If the control of our robot fails, its turret must not swing on and tear the cables. This part hangs under the turret's flange and runs into a sprung post on the base.

Take the flange's underside as datum, with depths downwards. On a Ø175 circle the flange, in cast aluminium of about 165 MPa yield, has M5 threads, each at the bottom of a keyway that is 22 mm along the circle, 8 mm wide, round at its ends and 4 mm deep. The post's top is 1 mm below the datum. The dog's path is a milled way, open outwards, with its inner wall at Ø161 and its floor 9 mm down. The flange's rim is Ø188.

The hit comes along the circle, from either side, with up to 4.2 kN by estimate. Customers may add more of these to narrow the swing, using one hex key from below. 400 a year, plus spares.

The hit is a shear load, and I don't want it on an M5 screw, so the dog has a key that fills the turret's keyway. The key's end bears on about 7.9 x 3.6 mm: 4.2 kN gives 150 MPa, which is easy for C45 and just under the flange's yield.

The nose is 16 mm along the circle and 12 mm across and hangs 8 mm down. That leaves 1 mm to the way's wall and floor, and 7 mm of height against the post. It stops 0.2 mm short of the flange, so the key always seats on the keyway's floor.

The hit also tips the dog: 4.2 kN x 6.5 mm = 27 N m. Over half the key's length that is 2.5 kN, below the M5's preload of about 6 kN. The screw's head is sunk 5.2 mm, out of the way. I mill the part from bar, with 0.4 mm chamfers on the end faces.

CAD program (FreeCAD, mm):

```python
"""Stop dog, drawn upside down: z = 0 is the flange's underside, +Z points down, and Y runs along the circle."""

import FreeCAD as App
import Part
from FreeCAD import Vector

SPIGOT_PLAY = 0.08
CLEAR = {3: 3.4, 4: 4.5, 5: 5.5, 6: 6.6}
SCREW_HEAD = {3: (5.5, 3, 2.5), 4: (7, 4, 3), 5: (8.5, 5, 4), 6: (10, 6, 5)}  # ISO 4762: across, high, key
DOG_NOSE = (16, 12)
DOG_HIGH = 8
DOG_HEAD_DEPTH = 5.2
DOG_KEY, DOG_KEY_DEPTH, DOG_GAP, DOG_EDGE = (22, 8), 4, 0.2, 0.4

DOG_SCREW_SEAT = DOG_HIGH - DOG_HEAD_DEPTH


def dog_outline(size, play=0):
    r = (size[1] - play) / 2
    y = (size[0] - play) / 2 - r
    return Part.Face(Part.Wire([
        Part.LineSegment(Vector(r, -y, 0), Vector(r, y, 0)).toShape(),
        Part.Arc(Vector(r, y, 0), Vector(0, y + r, 0), Vector(-r, y, 0)).toShape(),
        Part.LineSegment(Vector(-r, y, 0), Vector(-r, -y, 0)).toShape(),
        Part.Arc(Vector(-r, -y, 0), Vector(0, -y - r, 0), Vector(r, -y, 0)).toShape(),
    ]))


def prism(face, start, end):
    """The outline drawn from start to end along Z."""
    return face.translated(Vector(0, 0, start)).extrude(Vector(0, 0, end - start))


def dog_form():
    key = prism(dog_outline(DOG_KEY, SPIGOT_PLAY), -DOG_KEY_DEPTH, DOG_GAP)
    nose = prism(dog_outline(DOG_NOSE), DOG_GAP, DOG_HIGH)
    return key.fuse(nose).removeSplitter()


part = dog_form()
levels = (-DOG_KEY_DEPTH, DOG_HIGH)
edges = [e for e in part.Edges if any(abs(e.CenterOfMass.z - z) < 1e-4 for z in levels)]
part = part.makeChamfer(DOG_EDGE, edges)

screw_head = Part.makeCylinder((SCREW_HEAD[5][0] + 0.5) / 2, DOG_HEAD_DEPTH, Vector(0, 0, DOG_SCREW_SEAT))
screw = Part.makeCylinder(CLEAR[5] / 2, DOG_SCREW_SEAT + DOG_KEY_DEPTH + 0.5, Vector(0, 0, -DOG_KEY_DEPTH - 0.5))

result = part.cut(screw_head).cut(screw)
Part.show(result)
```
